This is the body and fixed handle of a hand tool that tightens plastic strap; it lies on the parcel and carries every shaft. With x rearward from the windlass axis, y up from the ground and z toward the strap from the body's middle, it holds journals of 20 mm (strap side) and 16 mm at (0, 26.5), a 12 mm gripper shaft at (47, 26.5), a 16 mm cutter tube with a 10 mm blade at (-36.5, 13) and a 5 mm pawl pin at (31.5, 12.5), while a lever hub 46 mm across turns between z -10.9 and 8.5. The windlass's 30 mm head begins at z 14.7, and a hook on the lever hub sweeps a finger 24.7 mm from the axis at z -10.4 to -5.2. A blade lever 4.2 mm thick swings about the cutter's axis at z -9.9 to -5.7, over a 3.5 mm return spring. The body also stops the main lever at 8 and 132 degrees above the horizontal, and seats the pawl's leaf spring and the tail of the gripper's main spring at y 13 near x 59. Strap runs at z 17 to 37, pulling the windlass with 2 kN, and the gripper presses it down with 3.6 kN on a face at y 10 near x 38; the tool must stay under 300 mm long and 1.2 kg, works in damp halls, and 20,000 are needed a year.

The body has to be light, hold four axes parallel and offer a comfortable grip, and 20,000 a year pays for a die: pressure die-cast A380, with a slide on each side. Two walls, 4 to 5 mm thick but for a panel sunk 1.2 mm into the strap side, stand either side of the lever hub and run back as a channel-shaped handle with 9 mm rounded edges.

Strap at z 27 levers on the near windlass bearing with about 3.2 kN, so a boss inside the wall lengthens that bore to about 5 mm. The gripper's pad overhangs the wall. A block 12.3 mm high and 19 mm long ties its bending across the floor to the far wall, and pockets from below keep the thick pad from casting porous.

All bores are machined in line, and the pad is milled to height with a 1 mm root radius. Powder coat covers the rest; pad and bores are masked and stay bare.

The model, in FreeCAD:

```python
"""Base."""

import FreeCAD as App
import Part
from FreeCAD import Vector
from math import acos, asin, atan2, cos, degrees, hypot, radians, sin, tan


def polar(r, angle, about=(0, 0)):
    return about[0] + r * cos(radians(angle)), about[1] + r * sin(radians(angle))


AXIS_H = 26.5
WINDLASS_AT, CUTTER_AT, LEG_AT = (0, AXIS_H), (-36.5, 13), (47, AXIS_H)
PAWL_PIN_D = 5
PIN_TIGHT = 0.02
SCREW_D, TAP_DEPTH = 4, 7  # M4
DRAFT, CORE_DRAFT = 1.5, 1
HALF, INNER, TOP = 16, 12, 54
NOSE_R, NOSE_H, LIP_X = 20, 17, -56.2
BROW_R = 42
BROW = (7, TOP - BROW_R)
BACK_X, TAIL_X, TAIL_H = 81, 215, 18
SOLE_T, FLOOR_T = 3.4, 3
SOLE_FRONT, SOLE_BACK = 44, 38
PAD_X0, PAD_X1, PAD_H = 26, 60, 10
SOLE_POCKETS = [(-50, 4.5, 6, 16, 12), (-52, -9.5, 3.2, 7, 11), (-29.2, 4, 4.4, 12, 3), (31.5, -10.5, 4, 6, 6), (31, 8, 5, 7, 7), (38.5, 8, 4, 7, 11),
                *[(x, 24.5, 3.2, 21, 5) for x in (27, 34, 41, 48, 55)], *[(x, -0.5, 3.6, 23, 7) for x in (45, 52)]]
PAD_ROOT_R, SEAM_W = 1, 1
PANEL_DEPTH, PANEL_RIM, PANEL_R = 1.2, 5.3, 21.8
LEG_COLLAR_R, WINDLASS_COLLAR_R, CUTTER_COLLAR_R = 18.5, 19.3, 11.5
HANDLE_R, WALL_EDGE = 9, 1.5
CUTTER_BOSS_R, BLADE_GAP = 12, (-5.4, -10.2)
GAP_FRONT, GAP_FLOOR = -48, 4.8
RECESS_D, RECESS_FLOOR = 30.6, 14.5  # the windlass's head stands in a recess and runs on its shank
WINDLASS_BOSS, LEG_BOSS, LEG_BOSS_R = 9, 10.2, 17  # inner faces of the near wall's bosses
RIB_X, RIB_H, RIB_T = 59, 13, 4  # seat of the base pawl's leaf and of the main spring's tail
POST_R, POST_GAP, PAWL_PIN_END = 6, 3.4, 9  # the posts that carry the base pawl
KNOCK_D = 2.8  # a punch put in through the near wall drives the base pawl's pin back out of the far one
BRIDGE_X, BRIDGE_H, BRIDGE_W = 49.5, 12.3, 19  # carries the grip pad's bending across the floor
REST, SQUEEZE, LIFT = 36, 28, 96
MID = -1.5
ARM_HIGH = 25
STOP_Y = -3
STOP_FROM = 29
STOP_TO = 32.5
SEAT_D = 20
STUB_D = 16
TEETH = 36
PAWL_R = 5
PAWL_CIRCLE = 34.5
PAWL_ANGLE = 20
PITCH = 360 / TEETH
BASE_PAWL_ANGLE = REST + PAWL_ANGLE - 8 * PITCH
BASE_PAWL_AT = polar(PAWL_CIRCLE, BASE_PAWL_ANGLE, WINDLASS_AT)
HOUSING_D = 16
HOUSING_BACK = BLADE_GAP[0]
BLADE_D = 10
SET_SCREW_D = 5
SET_SCREW_AT = 3
BLADE_HUB_R = 6.8
BLADE_HEEL = (13.6, -3.7, 1.5)
BLADE_TAIL = (-9.4, 3, 1)
RETURN_D = 3.5
RETURN_L = 13.5
RETURN_AT = (CUTTER_AT[0] - 9.2, CUTTER_AT[1] + BLADE_TAIL[1] - BLADE_TAIL[2] - RETURN_L, sum(BLADE_GAP) / 2)
FINGER_R = 24.7
LEG_D = 12


def belt(*wheels, offset=0, inset=0):
    """The outline of a belt that runs anticlockwise round (x, y, r): r = 0 is a corner, r < 0 a hollow."""
    sides = [
        degrees(atan2(b[1] - a[1], b[0] - a[0]) - acos((a[2] - b[2]) / hypot(b[0] - a[0], b[1] - a[1])))
        for a, b in zip(wheels, wheels[1:] + wheels[:1])
    ]
    stops = []
    for (x, y, r), arriving, leaving in zip(wheels, sides[-1:] + sides[:-1], sides):
        turn = (leaving - arriving) % 360 - (360 if r < 0 else 0)
        if r:
            stops.append([Vector(*polar(r - inset, arriving + part * turn, (x, y)), offset) for part in (0, 0.5, 1)])
        else:
            stops.append([Vector(*polar(-inset / cos(radians(turn / 2)), arriving + turn / 2, (x, y)), offset)])
    edges = []
    for stop, following in zip(stops, stops[1:] + stops[:1]):
        if len(stop) == 3:
            edges.append(Part.Arc(*stop).toShape())
        edges.append(Part.LineSegment(stop[-1], following[0]).toShape())
    return Part.Wire(edges)


def prism(wheels, height, offset=0, taper=0):
    """The body over a belt's outline, from z = offset up; it narrows with the taper."""
    foot = belt(*wheels, offset=offset)
    if not taper:
        return Part.Face(foot).extrude(Vector(0, 0, height))
    top = belt(*wheels, offset=offset + height, inset=height * tan(radians(taper)))
    return Part.makeLoft([foot, top], True, True)


def block(length, width, height, at, taper, r=0):
    """A drafted block that rises along y from its foot's centre, length along x and width along z."""
    x, y = length / 2 - r, width / 2 - r
    body = prism([(-x, -y, r), (x, -y, r), (x, y, r), (-x, y, r)], height, taper=taper)
    return body.rotated(Vector(0, 0, 0), Vector(1, 0, 0), -90).translated(Vector(*at))


def arch(at, r, foot):
    """A round top on legs that spread down to the height foot."""
    spread = r + (at[1] - foot) * tan(radians(DRAFT)) + 0.01
    return [(at[0] + spread, foot, 0), (*at, r), (at[0] - spread, foot, 0)]


def gap(near, far, height):
    """The room between two side faces that open upward with the core's draft, near and far at that height."""
    low, high = [(h - height) * tan(radians(CORE_DRAFT)) for h in (-30, 70)]
    corners = [(far - low, -30), (near + low, -30), (near + high, 70), (far - high, 70), (far - low, -30)]
    outline = Part.makePolygon([Vector(-230, y, z) for z, y in corners])
    return Part.Face(outline).extrude(Vector(460, 0, 0))


def rod(d, start, end, at=(0, 0)):
    return Part.makeCylinder(d / 2, abs(end - start), Vector(*at, min(start, end)))


def middle(edge):
    return edge.valueAt(edge.getParameterByLength(edge.Length / 2))


def near_face(body):
    return max(body.Faces, key=lambda face: face.CenterOfMass.z)


BASE_OUTLINE = [(BACK_X, -10, 0), (BACK_X + 11, 21.5, -10), (180, 19.5, -21), (202.5, TAIL_H - 2, 0), (TAIL_X, TAIL_H, 0),
                (179, TOP - 35, 35), (*BROW, BROW_R), (*CUTTER_AT, NOSE_R), (LIP_X + 1.5, -10, 0)]
CHANNEL_FLOOR = [(-47, 70, 0), (-46, FLOOR_T, 0), (BACK_X - 7.5, FLOOR_T + 3, 3), (BACK_X + 11, 21.5, -13.5), (180, 19.5, -25),
                 (207, 10, 0), (225, 10, 0), (225, 70, 0)]


def base_channel():
    """Half of the room between the walls."""
    def low(edge):
        p = middle(edge)
        return p.y < TOP and -46 < p.x < 210

    room = gap(INNER, -INNER, TOP)
    trough = prism(CHANNEL_FLOOR, HALF).common(room)
    trough = trough.makeFillet(3, [edge for edge in near_face(trough).Edges if low(edge)])
    nose = prism([(-70, NOSE_H - 0.3, 0), (-44, NOSE_H, 0), (-44, 70, 0), (-70, 70, 0)], HALF).common(room)
    return trough.fuse(nose).removeSplitter()


def base_shell():
    """Half of the body: the outline with its draft, the rounded handle and the channel."""
    def under(edge):
        p = middle(edge)
        return BACK_X - 1 < p.x < 204 and p.y < 42

    def rim(edge):
        if edge.Degenerated or edge.Length <= 5:
            return False
        p = middle(edge)
        return any(
            abs(p.z - z) < 0.7
            and (p.y > 43 or p.x > 209 and p.y > TAIL_H + 1 or p.x < 0 and p.y > (NOSE_H + 1 if z == INNER else 1))
            for z in (HALF, INNER)
        )

    shell = prism(BASE_OUTLINE, HALF, taper=DRAFT)
    shell = shell.makeFillet(HANDLE_R, [edge for edge in near_face(shell).Edges if under(edge)])
    shell = shell.cut(Part.makeBox(400, 40, 100, Vector(-120, -40, -50)))
    shell = shell.cut(base_channel())
    return shell.makeFillet(WALL_EDGE, [edge for edge in shell.Edges if rim(edge)])


def base_sole():
    """The sole with its lip, the ramp and the grip pad."""
    plates = [
        belt((LIP_X + less, 0, 0), (PAD_X0, 0, 0), (PAD_X0, SOLE_T - less, 0), (LIP_X + 4 + less, SOLE_T - less, 0), (LIP_X + less, 2 - less, 0),
             offset=z)
        for z, less in ((-HALF, 0.2), (0, 0), (SOLE_FRONT, 0.55))
    ]
    pads = [
        belt((10, 0, 0), (PAD_X1 - less, 0, 0), (PAD_X1 - less, PAD_H + 1 - less, 0), (PAD_X0 + 1, PAD_H + 1 - less, 0),
             (13, 14.5 - less, -11), (10, 2, 0), offset=z)
        for z, less in ((INNER + 1, 0), (SOLE_FRONT, 0.7))
    ]
    outline = prism([(-70, -HALF, 0), (PAD_X1, -HALF, 0), (PAD_X1, SOLE_BACK, 0), (LIP_X + 8.6, SOLE_FRONT - 8.1, 8), (LIP_X, 20, 0), (-70, 20, 0)],
                    2 * PAD_H, -2 * PAD_H).rotated(Vector(0, 0, 0), Vector(1, 0, 0), 90)
    sole = Part.makeLoft(plates, True, True).fuse(Part.makeLoft(pads, True, True)).removeSplitter()
    return sole.common(outline)


def lever_point(x, y, turn):
    """Where a point of the lever lies in the side view, with the lever turned from rest."""
    return *polar(y, REST + turn + 90, polar(x, REST + turn, WINDLASS_AT)), 0


def base_hollows():
    """What the core sinks into nose and floor."""
    # The blade lever swings in a gap of the cutter's boss and rests on its ledge
    slope = degrees(atan2(BLADE_HEEL[1], BLADE_HEEL[0]) + asin((BLADE_HUB_R - BLADE_HEEL[2]) / hypot(*BLADE_HEEL[:2])))
    ledge = polar(BLADE_HUB_R + 0.05, slope - 90, CUTTER_AT)
    hollows = prism([(GAP_FRONT, GAP_FLOOR, 0), (-29, GAP_FLOOR, 0), (*polar(8, slope, ledge), 0), (*polar(13, slope, ledge), 0),
                     (-22, 30, 0), (GAP_FRONT - 0.5, 30, 0)], HALF, -HALF)
    hollows = hollows.common(gap(*BLADE_GAP, GAP_FLOOR))
    spring = Part.makeCone(RETURN_D / 2 + 0.15, RETURN_D / 2 + 0.35, GAP_FLOOR, Vector(*RETURN_AT), Vector(0, 1, 0))
    hollows = hollows.fuse(spring)
    # A trough in the closed floor clears the hook's finger
    return hollows.fuse(rod(2 * FINGER_R + 1, -HALF, 0, WINDLASS_AT).common(gap(-3.6, -INNER, TOP))).removeSplitter()


def base_bosses():
    """What stands inside the channel."""
    reach = INNER + 0.5
    # The lever's back lands on a flat of the cutter's boss, and its heel on a tower on each pawl post
    flat = prism([lever_point(x, y, LIFT) for x, y in ((5, 20), (25, 20), (25, ARM_HIGH), (5, ARM_HIGH))], 2 * reach, -reach)
    front, back = [lever_point(x, STOP_Y + 0.1, -SQUEEZE) for x in (STOP_FROM, STOP_TO)]
    tower = prism([(front[0] - 0.5, 2, 0), (back[0] + 0.7, 2, 0), back, front], 2 * reach, -reach)
    post = prism([(BRIDGE_X - 3, 2, 0), (BRIDGE_X - 3, BRIDGE_H - 0.3, 0), (*BASE_PAWL_AT, POST_R), (BASE_PAWL_AT[0] - POST_R - 0.3, 2, 0)],
                 2 * reach, -reach)

    bosses = prism(arch(CUTTER_AT, CUTTER_BOSS_R, 2), 2 * reach, -reach).cut(flat)
    for boss, room in ((prism(arch(WINDLASS_AT, 18.5, 2), 2 * reach, -reach), gap(WINDLASS_BOSS, -20, AXIS_H - 15)),
                       (prism(arch(LEG_AT, LEG_BOSS_R, 2), 2 * reach, -reach), gap(LEG_BOSS, -20, AXIS_H)),
                       (prism(arch(BASE_PAWL_AT, PAWL_R + 0.5, 2), 2 * reach, -reach).fuse(tower).removeSplitter(),
                        gap(20, MID - POST_GAP, FLOOR_T)),
                       (post.fuse(tower).removeSplitter(), gap(MID + POST_GAP, -20, FLOOR_T))):
        bosses = bosses.fuse(boss.cut(room)).removeSplitter()

    bridge = block(BRIDGE_W, 2 * INNER + 1.6, BRIDGE_H - 2, (BRIDGE_X, 2, 0), DRAFT)
    rib = block(RIB_T, 2 * INNER + 1.6, RIB_H - 2, (RIB_X, 2, 0), DRAFT)
    screw_boss = Part.makeCone(4.3, 4.3 - (RIB_H - 2) * tan(radians(DRAFT)), RIB_H - 2, Vector(RIB_X, 2, MID), Vector(0, 1, 0))
    return bosses.fuse(bridge).removeSplitter().fuse(rib.fuse(screw_boss).removeSplitter()).removeSplitter()


def base_casting():
    half = base_shell()
    base = half.fuse(half.mirror(Vector(0, 0, 0), Vector(0, 0, 1))).removeSplitter()
    base = base.fuse(base_bosses()).removeSplitter()

    # Sunk panel in the near wall, with a collar round each axis
    floor = HALF - PANEL_DEPTH
    panel = [(LEG_AT[0] + PANEL_R, FLOOR_T, 0), (*LEG_AT, PANEL_R), (*BROW, BROW_R - PANEL_RIM), (*CUTTER_AT, NOSE_R - PANEL_RIM),
             (CUTTER_AT[0] - 11, FLOOR_T, 0)]
    base = base.cut(prism(panel, PANEL_DEPTH + 0.3, floor, taper=-30))
    base = base.fuse(prism(arch(LEG_AT, LEG_COLLAR_R, 2), PANEL_DEPTH, floor, taper=30)).removeSplitter()
    for at, r in ((WINDLASS_AT, WINDLASS_COLLAR_R), (CUTTER_AT, CUTTER_COLLAR_R)):
        collar = Part.makeCone(r, r - PANEL_DEPTH * tan(radians(30)), PANEL_DEPTH, Vector(*at, floor))
        base = base.fuse(collar).removeSplitter()

    sole = base_sole().cut(Part.makeBox(96, 10, 2 * INNER + 3, Vector(-48, -5, -INNER - 2.5)))
    base = base.fuse(sole).removeSplitter()

    def panel_root(edge):
        if edge.Degenerated:
            return False
        p = middle(edge)
        return (abs(p.z - floor) <= 0.1 and CUTTER_AT[0] < p.x < PAD_X0 + 2
                and FLOOR_T < edge.BoundBox.YMax < PAD_H + 1.5)

    base = base.makeFillet(0.8, [edge for edge in base.Edges if panel_root(edge)])

    # Pockets that core the nose and the pad from underneath
    for x, z, length, width, depth in SOLE_POCKETS:
        base = base.cut(block(length, width, depth, (x, 0, z), 3, r=1.5))
    base = base.cut(base_hollows())

    # The seam up the nose
    seam = Part.makeBox(2.4, CUTTER_AT[1], SEAM_W, Vector(LIP_X - 0.4, 0, -SEAM_W / 2))
    return base.fuse(seam).removeSplitter()


def make_base():
    base = base_casting()
    bores = [rod(RECESS_D, 20, RECESS_FLOOR, WINDLASS_AT), rod(SEAT_D, 20, 0, WINDLASS_AT), rod(STUB_D, 0, -20, WINDLASS_AT), rod(LEG_D, 20, -20, LEG_AT),
             rod(HOUSING_D, 20, HOUSING_BACK - 1, CUTTER_AT), rod(BLADE_D, 0, -20, CUTTER_AT),
             rod(PAWL_PIN_D - PIN_TIGHT, -20, PAWL_PIN_END, BASE_PAWL_AT), rod(KNOCK_D, 0, 20, BASE_PAWL_AT)]
    for bore in bores:
        base = base.cut(bore)
    base = base.cut(Part.makeCone(PAWL_PIN_D / 2 - 0.1, 0, 1.4, Vector(*BASE_PAWL_AT, PAWL_PIN_END)))
    for d, z in ((RECESS_D, HALF), (SEAT_D, RECESS_FLOOR)):
        base = base.cut(Part.makeCone(d / 2, d / 2 + 0.5, 0.5, Vector(*WINDLASS_AT, z - 0.5)))

    # The grip pad is milled flat, with a round root
    mill = Part.makeBox(PAD_X1 - PAD_X0 + 7, 4, 30, Vector(PAD_X0 - 6, PAD_H, HALF + 0.1))
    mill = mill.makeFillet(PAD_ROOT_R, [edge for edge in mill.Edges if edge.BoundBox.XLength > 1])
    base = base.cut(mill)
    base = base.cut(Part.makeCylinder(SCREW_D / 2, TAP_DEPTH, Vector(RIB_X, RIB_H, MID), Vector(0, -1, 0)))
    return base.cut(Part.makeCylinder(SET_SCREW_D / 2, 8, Vector(CUTTER_AT[0], 0, SET_SCREW_AT), Vector(0, 1, 0)))


result = make_base()
Part.show(result)
```
